The clamping screw of a bench vise turns in a fixed nut, which is your part. It stands on the floor of the vise's tunnel. Origin: the centre of a 16 mm key hole in that floor; y points forwards to the jaws.

The screw is Tr18 × 4, its axis 26 mm above the floor. It pulls the nut forwards with 10.4 kN. An overpulled handle may raise this to about 28 kN; the nut may then yield a little but must not break. When the vise is fully open the screw's tip is at y −3, and it should still have full engagement. When shut, the plain-ended screw runs on far behind the nut.

Two M8 screws come up through the floor at y −27 and −45 and reach 10 mm above it. The jaw's slide passes over the nut: its channel is 30 mm wide, with its roof 43.5 mm above the floor. Keep behind y 60. Greased, some filings. 5,000 a year.

The pull acts 26 mm above the floor, so the nut wants to slide forwards and tip over its toe. A 15.8 mm round key, 6 mm high, takes the slide: 10.4 kN on 196 mm² is 53 MPa in shear. The toe is at y 20, 47 mm from the nearer screw. The key's middle lies 3 mm below the floor, so that screw would hold 10.4 × 29 / 47 = 6.4 kN alone.

The thread is 36 mm long, two diameters, and starts at y −3, where the screw's tip stands at full opening. The 26 mm barrel leaves 2 mm each side in the channel.

Behind the thread the barrel runs on for 14 mm as a heel, bored 19 mm to clear the screw. It stiffens the 14 mm thick foot up to 10 mm from the front screw and joins it in a 4 mm radius, where the bending is worst.

Ductile iron suits this bent shape: at 28 kN the root may yield locally, but it should not snap. The nut is sand cast on its side, then milled, bored and threaded.

CAD program (CadQuery, mm):

```python
"""Spindle nut, for the clamping screw (the spindle).

The origin is on the screw's axis at the rear end of the nut's thread: 26 mm above the floor, at y -3 of the brief.
Here z points forwards to the jaws and y down to the floor.
The constants NUT_Y, KEY_Y, FOOT_SCREW_Y, NOSE_Y and BOSS_Y count forwards from the vise's swivel axis, 42 mm behind the key hole's centre;
FLOOR_Z and AXIS_Z count up from the vise's underside.
"""

from math import radians, tan
import cadquery as cq

DRAFT, EDGE_R, ROOT_R = 1.5, 2.5, 4
STOCK = 2
FAR = 200  # reach of a cut that runs right through
FLOOR_Z = 44
NOSE_Y = 150
AXIS_Z = 70
LEAD = 4
FLANK = 15
SHANK_L = 254
WASHER_T = 3
BOSS_Y = NOSE_Y + WASHER_T
NUT_Y, NUT_L, NUT_D, NUT_MINOR, NUT_MAJOR, NUT_GAP, NUT_MOUTH = 39, 36, 26, 14, 18.5, 1.35, 19
NUT_HEEL, HEEL_BORE, HEEL_MOUTH = 14, 19, 20.5  # behind its thread the barrel runs on, clear of the spindle, and braces the foot up to the front screw
FOOT_W, FOOT_H, FOOT_TAIL, FOOT_TOE, SOLE = 24, 14, 52, 23, AXIS_Z - FLOOR_Z
KEY_D, KEY_H, KEY_PLAY, KEY_Y = 16, 6, 0.2, 42  # the round key takes the pull of the spindle
FOOT_SCREW_D = 8
FOOT_SCREW_Y = (-3, 15)


def thread_grooves(root_r, crest_r, gap, start, turns):
    """The turns of a right-hand trapezoidal groove about Z, which is gap wide at its root."""
    mouth = gap + 2 * abs(crest_r - root_r) * tan(radians(FLANK))
    helix = cq.Workplane(obj=cq.Wire.makeHelix(LEAD, LEAD, root_r))
    turn = (
        cq.Workplane("XZ")
        .polyline([(root_r, -gap / 2), (root_r, gap / 2), (crest_r, mouth / 2), (crest_r, -mouth / 2)])
        .close()
        .sweep(helix, isFrenet=True)
        .val()
    )
    return cq.Workplane("XY").newObject(
        [turn.moved(cq.Location((0, 0, start + k * LEAD))) for k in range(turns)]
    )


def nut_body():
    """The barrel lies along Z, its thread above z = 0 and its heel below, and the foot on its +y side."""
    sole, instep, toe = SOLE + STOCK, SOLE - FOOT_H, FOOT_TOE
    drafted = (
        cq.Workplane("YZ")
        .polyline([(-sole, -NUT_HEEL), (sole, -NUT_HEEL), (sole, FAR), (-sole, FAR)])
        .close()
        .extrude(NUT_D, taper=DRAFT)
    )
    barrel = (
        cq.Workplane("XY", origin=(0, 0, -FOOT_TAIL))
        .circle(NUT_D / 2)
        .extrude(FOOT_TAIL + NUT_L)
        .intersect(drafted)  # one face with the foot's root
    )
    profile = (
        cq.Sketch()
        .polygon([(sole, -FOOT_TAIL), (sole, toe), (0, toe), (0, -NUT_HEEL),
                  (instep, -NUT_HEEL), (instep, -FOOT_TAIL), (sole, -FOOT_TAIL)])
        .vertices(cq.selectors.NearestToPointSelector((instep, -FOOT_TAIL, 0)))
        .fillet(EDGE_R)
        .reset()
        .vertices(cq.selectors.NearestToPointSelector((instep, -NUT_HEEL, 0)))
        .fillet(ROOT_R)
        .reset()
    )
    foot = (
        cq.Workplane("YZ")
        .placeSketch(profile)
        .extrude(FOOT_W / 2, taper=DRAFT)
        .cut(cq.Workplane("XZ", origin=(0, SOLE, 0)).rect(FAR, FAR).extrude(-2 * STOCK))
    )
    return barrel.union(foot).mirror("YZ", union=True)


key = (
    cq.Workplane("XZ", origin=(0, SOLE, KEY_Y - NUT_Y))
    .circle((KEY_D - KEY_PLAY) / 2)
    .extrude(-KEY_H)
)
foot_screws = (
    cq.Workplane("XZ", origin=(0, SOLE, -NUT_Y))
    .pushPoints([(0, y) for y in FOOT_SCREW_Y])
    .circle(FOOT_SCREW_D / 2)
    .extrude(FOOT_H + 1)
)
minor_bore = cq.Workplane("XY", origin=(0, 0, -1)).circle(NUT_MINOR / 2).extrude(NUT_L + 1)

start = (BOSS_Y - SHANK_L - NUT_Y) % LEAD - 2 * LEAD  # in step with the spindle's thread
grooves = thread_grooves(NUT_MAJOR / 2, NUT_MINOR / 2 - 0.2, NUT_GAP, start, NUT_L // LEAD + 3)

thread_mouth = cq.Solid.makeCone(
    1, NUT_MOUTH / 2 + 1, NUT_MOUTH / 2, cq.Vector(0, 0, NUT_L - NUT_MOUTH / 2 + 1), cq.Vector(0, 0, 1)
)

# countersunk bore of the heel
bore, mouth = HEEL_BORE / 2, HEEL_MOUTH / 2
heel_bore = (
    cq.Workplane("XZ")
    .polyline([(0, -FOOT_TAIL), (mouth + 1, -FOOT_TAIL), (mouth + 1, -NUT_HEEL - 1),
               (bore, mouth - bore - NUT_HEEL), (bore, 0), (0, bore / tan(radians(59)))])
    .close()
    .revolve(360, (0, 0, 0), (0, 1, 0))
)

result = (
    nut_body()
    .union(key)
    .cut(foot_screws)
    .cut(minor_bore)
    .cut(grooves)
    .cut(thread_mouth)
    .cut(heel_bore)
)
```
